Design the top half of a 20 g toy quadcopter's hull, 200,000 a year. It covers electronics up to 6.4 mm high amid the hull and keeps four motors down. Datum: the seam with the lower shell, amid the motors, nose toward -y.

- Lower shell: an X with 7 mm arms, 23 mm across its waist. Two guide posts, 2 mm wide with outer faces at x = ±10.3, y = 0, stand 1.2 mm up inside its flanks and locate the top half.
- Motors at (±18.5, ±18.5): 6 mm cans with shoulders 8 mm up, then 3.8 mm bosses to 10.4 mm. Full thrust lifts each with 0.07 N.
- Propeller hubs start 11.4 mm up.
- Circuit board: top at 0.8 mm. Four 1.4 mm screws come up through it, 15.5 mm out on the diagonals, to 3.75 mm. Lamps sit about 19 mm out on each arm.
- Barometer at (-7.3, -7.9), top at 1.75 mm, under 3 mm foam that needs a seat.
- Nose: 4.3 mm lens barrel, axis 1.3 mm up.
- Tail: switch 6.7 mm wide at x = 0, charge jack 3.6 mm wide at x = 7, aerial at x = -5.5.

Clip-on propeller guards need a hold. Expect crashes.

The shell must be light, survive crashes and close over finished wiring, so it is moulded in ABS with 1 mm walls, which thin to 0.6 mm in a short ring round each motor's shoulder, and opens straight down from the seam. A dome 8.5 mm high clears the electronics and falls toward the arms.

Each arm ends in a cap whose ceiling lies 0.1 mm above the motor's shoulder: the motor can't climb out, yet the screws don't squeeze it. The 4.4 mm hole above clears the boss by 0.3 mm.

Four bosses reach down to the board and clamp it. Their 1.1 mm pilots take almost 3 mm of screw. A ring 4 mm above the seam presses the barometer's foam from 3 to 2.25 mm.

Sixteen slots of 2.8 x 0.5 mm let the lamps shine through. The lens, switch, jack and aerial leave through notches in the rim, so nothing has to be threaded through a hole. A curved lug outside each pod, 3 mm high, gives a guard its hold.

CAD program (CadQuery, mm):

```python
"""Upper shell. The origin lies 12 mm below the seam, amid the motors; nose toward -y."""

import math
import cadquery as cq

MOTOR_PITCH = 37
ARM = MOTOR_PITCH / math.sqrt(2)  # middle to motor axis
SHELL = 1
SEAM, BELLY = 12, 9.5  # heights of the seam and of the lower shell's underside
WAIST, ARM_WIDTH = 11.5, 7  # half the hull's width between the arms; width of an arm
CROWN, RIDGE, DOME_R = 20.5, 17.4, 13  # the top falls from the crown to the arms' ridges
POD_D, POD_TOP, POD_NECK = 9, 21.1, 6.2
LUG_R, LUG_TOP, LUG_ANGLE = 5.7, 15, 40  # catch for a propeller guard
VENTS = [(19.5, 0.7), (19.1, 1.95)]  # along and across the arm
VENT_L, VENT_W, VENT_SLANT, VENT_SILL = 2.8, 0.5, 8, 15.6  # narrow enough for the webs between them to fill
PIN_HOLES, PIN_HOLE_D = [(-8.4, 10.8), (8.8, -6.6)], 0.9
LENS_Z = 13.3
BARREL_D = 4.3
HOOD_W = 6.2
HOOD_TOP = 16.5
NOSE = 14
MOTOR_D = 6
MOTOR_L = 15
MOTOR_Z = 5
MOTOR_BOSS_D = 3.8
SCREW_AT, SCREW_L, SCREW_PILOT, SCREW_CLEAR, BOSS_D = 15.5, 5, 1.1, 1.6, 2.9  # 1.4 mm shell screws
HEAD_SEAT = BELLY + 1.25
BOARD_T = 0.8
BARO_AT = (-7.3, -7.9)
AERIAL_EXIT = -5.5  # the receiver's aerial stands out of the tail here
FOAM = 4
FOAM_SEAT = 16
JACK_AT = (7, 8.65)
JACK_SIZE = (3.6, 7.5, 2.8)
SWITCH_AT = (0, 8.9)
SWITCH_SIZE = (6.7, 2.7, 1.4)


def peg(d, z0, z1, draft=1):
    """A round boss or core pin, d across at z0, that narrows toward z1."""
    height, base, axis = abs(z1 - z0), cq.Vector(0, 0, z0), cq.Vector(0, 0, z1 - z0)
    if not draft:
        return cq.Workplane(obj=cq.Solid.makeCylinder(d / 2, height, base, axis))
    return cq.Workplane(obj=cq.Solid.makeCone(d / 2, d / 2 - height * math.tan(math.radians(draft)), height, base, axis))


def stack(w, l, r, *levels):
    """A solid through a rectangle, w by l with corners of radius r, at levels (inset, z)."""
    sections = []
    for inset, z in levels:
        section = cq.Sketch().rect(w - 2 * inset, l - 2 * inset)
        if r:
            section = section.vertices().fillet(max(r - inset, 0.1))
        sections.append(section.moved(cq.Location(cq.Vector(0, 0, z))))
    return cq.Workplane("XY").placeSketch(*sections).loft(ruled=True)


def block(w, l, z0, z1, r=0, draft=1):
    """A rib, pad or pocket, w by l at z0, that narrows toward z1."""
    return stack(w, l, r, (0, z0), (abs(z1 - z0) * math.tan(math.radians(draft)), z1))


def turned(*points, angle=360):
    """A solid of revolution about z through points (r, z), spread evenly about +x."""
    body = cq.Workplane("XZ").polyline(points).close().revolve(angle, (0, 0, 0), (0, 1, 0))
    return body.rotate((0, 0, 0), (0, 0, 1), -angle / 2) if angle < 360 else body


def on_arms(body, along, aside=0):
    """The body at the same place on each of the four arms, with x outward."""
    body = body.translate((along, aside, 0))
    return cq.Workplane(obj=cq.Compound.makeCompound(
        [body.rotate((0, 0, 0), (0, 0, 1), angle).val() for angle in (225, 315, 45, 135)]))


FLANK_R = (WAIST - ARM_WIDTH / math.sqrt(2)) / (math.sqrt(2) - 1)  # one arc joins two arms


def hull(inset=0):
    """The domed X above the seam: eight like patches, each from the rim up to an arm's ridge."""
    radius, base, end = FLANK_R + inset, SEAM - inset / 3, ARM - 0.5

    def rim(x):
        on_arc = min(abs(x), radius / math.sqrt(2))
        return WAIST + FLANK_R - math.sqrt(radius**2 - on_arc**2) + abs(x) - on_arc

    def height(x, y):
        a, b = max(1 - (y / rim(x)) ** 2, 0), 1 - (x / rim(y)) ** 2
        full = 4 * a * b / (a + b) ** 2 * (1 - 0.4 * (a - b) ** 2)
        top = RIDGE + (CROWN - RIDGE) * math.exp(-(x * x + y * y) / DOME_R**2) - inset
        return base + (top - base) * (math.sqrt(full + 0.01) - 0.1) / (math.sqrt(1.01) - 0.1)

    last, rows = (end - ARM_WIDTH / 2 + inset) / math.sqrt(2), []
    for k in range(11):
        x, ridge = last * k / 10, end / math.sqrt(2) * k / 10
        shares = [math.cos(math.pi / 2 * j / 10) for j in range(11)]
        plan = [(ridge + (x - ridge) * s, ridge + (rim(x) - ridge) * s) for s in shares]
        rows.append([cq.Vector(px, py, height(px, py) if j else base) for j, (px, py) in enumerate(plan)])
    patch = cq.Face.makeSplineApprox(rows, tol=0.005, minDeg=3, maxDeg=5)
    pair = [patch, patch.mirror(cq.Vector(1, -1, 0))]
    outward = cq.Vector(1, 1, 0).normalized()
    arch = [e for f in pair for e in f.Edges() if e.positionAt(0.5).dot(outward) > end - 0.01]
    corner = rows[-1][0]
    tip = cq.Edge.makeLine(corner, cq.Vector(corner.y, corner.x, base))
    arm_end = cq.Face.makeFromWires(cq.Wire.assembleEdges([*arch, tip]))
    faces = [f.rotate(cq.Vector(0, 0, 0), cq.Vector(0, 0, 1), angle)
             for angle in (0, 90, 180, 270) for f in (*pair, arm_end)]
    bottom = cq.Face.makeFromWires(cq.Wire.assembleEdges(
        [e for f in faces for e in f.Edges() if abs(e.positionAt(0.5).z - base) < 0.01]))
    return cq.Workplane(obj=cq.Solid.makeSolid(cq.Shell.makeShell([*faces, bottom])).fix())


def pod_cap():
    shoulder = (POD_D / 2 - 0.1, RIDGE - 0.6)
    return (
        cq.Workplane("XZ")
        .moveTo(0, POD_TOP)
        .lineTo(0, SEAM)
        .lineTo(POD_D / 2, SEAM)
        .lineTo(*shoulder)
        .spline([(POD_NECK / 2 + 0.35, POD_TOP - 0.7)], tangents=[(-0.02, 1), (-0.55, 1)], includeCurrent=True)
        .lineTo(POD_NECK / 2 + 0.05, POD_TOP - 0.6)
        .lineTo(POD_NECK / 2, POD_TOP)
        .close()
        .revolve(360, (0, 0, 0), (0, 1, 0))
    )


MOTOR_TOP = MOTOR_Z + MOTOR_L
BOARD_TOP = SEAM + BOARD_T


def rim_notches():
    """An arch for the lens barrel, and notches at the tail for the switch, the charge jack and the receiver's aerial."""
    arch = (
        cq.Workplane("XZ", origin=(0, -(NOSE + 1), 0))
        .center(0, LENS_Z - 2)
        .slot2D(4 + BARREL_D + 0.1, BARREL_D + 0.1, 90)
        .extrude(-7.5)
    )
    switch = block(SWITCH_SIZE[0] + 0.7, 4.6, SEAM - 1, BOARD_TOP + SWITCH_SIZE[2] + 0.15, draft=3)
    jack = block(JACK_SIZE[0] + 0.8, 7, SEAM - 1, BOARD_TOP + JACK_SIZE[2] + 0.15, draft=3)
    aerial = block(1.5, 4, SEAM - 1, BOARD_TOP + 1.5, draft=3)
    return (
        arch.union(switch.translate((SWITCH_AT[0], WAIST, 0)))
        .union(jack.translate((JACK_AT[0], WAIST + 1, 0)))
        .union(aerial.translate((AERIAL_EXIT, WAIST + 1, 0)))
    )


def vent_sill(side):
    """A land on the low side of each outer vent takes off its knife edge."""
    along, aside = VENTS[-1]
    land = block(VENT_L + 0.1, VENT_W + 0.3, CROWN, VENT_SILL, VENT_W / 2, 0.6)
    return on_arms(land.rotate((0, 0, 0), (0, 0, 1), side * VENT_SLANT), along, side * (aside + 0.25))


# screw bosses, and a ring as the seat of the barometer's foam
foam_ring = peg(FOAM, CROWN, FOAM_SEAT).cut(peg(FOAM - 2 * SHELL, FOAM_SEAT, CROWN))
bosses = on_arms(peg(BOSS_D + 0.2, CROWN, BOARD_TOP), SCREW_AT)
inner = hull(SHELL / 2).intersect(bosses.union(foam_ring.translate((*BARO_AT, 0))))

lug = turned((3.6, SEAM), (LUG_R, SEAM), (LUG_R - 0.05, LUG_TOP - 0.3), (LUG_R - 0.3, LUG_TOP), (POD_D / 2 + 0.4, LUG_TOP),
             (POD_D / 2 + 0.3, LUG_TOP - 0.6), (3.6, LUG_TOP - 0.6), angle=2 * LUG_ANGLE)
hood = stack(HOOD_W, NOSE - 6, 0.7, (0, SEAM), (0.07, HOOD_TOP - 0.4), (0.4, HOOD_TOP)).translate((0, -(NOSE + 6) / 2, 0))
shell = (
    hull()
    .union(on_arms(pod_cap(), ARM))
    .union(on_arms(lug, ARM))
    .union(hood)
    .cut(hull(SHELL))
    .union(inner)
)

# the cap traps the motor's shoulder
motor = turned((0, SEAM), (MOTOR_D / 2 + 0.4, SEAM), (MOTOR_D / 2 + 0.14, SEAM + 0.5), (MOTOR_D / 2 + 0.05, MOTOR_TOP - 0.3), (MOTOR_D / 2 - 0.3, MOTOR_TOP + 0.1),
               (MOTOR_BOSS_D / 2 + 0.35, MOTOR_TOP + 0.1), (MOTOR_BOSS_D / 2 + 0.3, POD_TOP), (0, POD_TOP))
shell = (
    shell.cut(on_arms(motor, ARM))
    .cut(on_arms(peg(SCREW_PILOT, BOARD_TOP, HEAD_SEAT + SCREW_L + 0.7, 0), SCREW_AT))
    .cut(on_arms(peg(SCREW_CLEAR, BOARD_TOP, BOARD_TOP + 0.3, 45), SCREW_AT))
    .cut(rim_notches())
    .cut(vent_sill(1))
    .cut(vent_sill(-1))
)

# vents over the lamps, and two pin holes
seam = cq.Workplane("XY", origin=(0, 0, SEAM))
for along, aside in VENTS:
    for side in (1, -1):
        vent = seam.slot2D(VENT_L, VENT_W, side * VENT_SLANT).extrude(CROWN - SEAM, combine=False)
        shell = shell.cut(on_arms(vent, along, side * aside))
shell = shell.cut(seam.pushPoints(PIN_HOLES).circle(PIN_HOLE_D / 2).extrude(CROWN - SEAM, combine=False))

result = shell
```
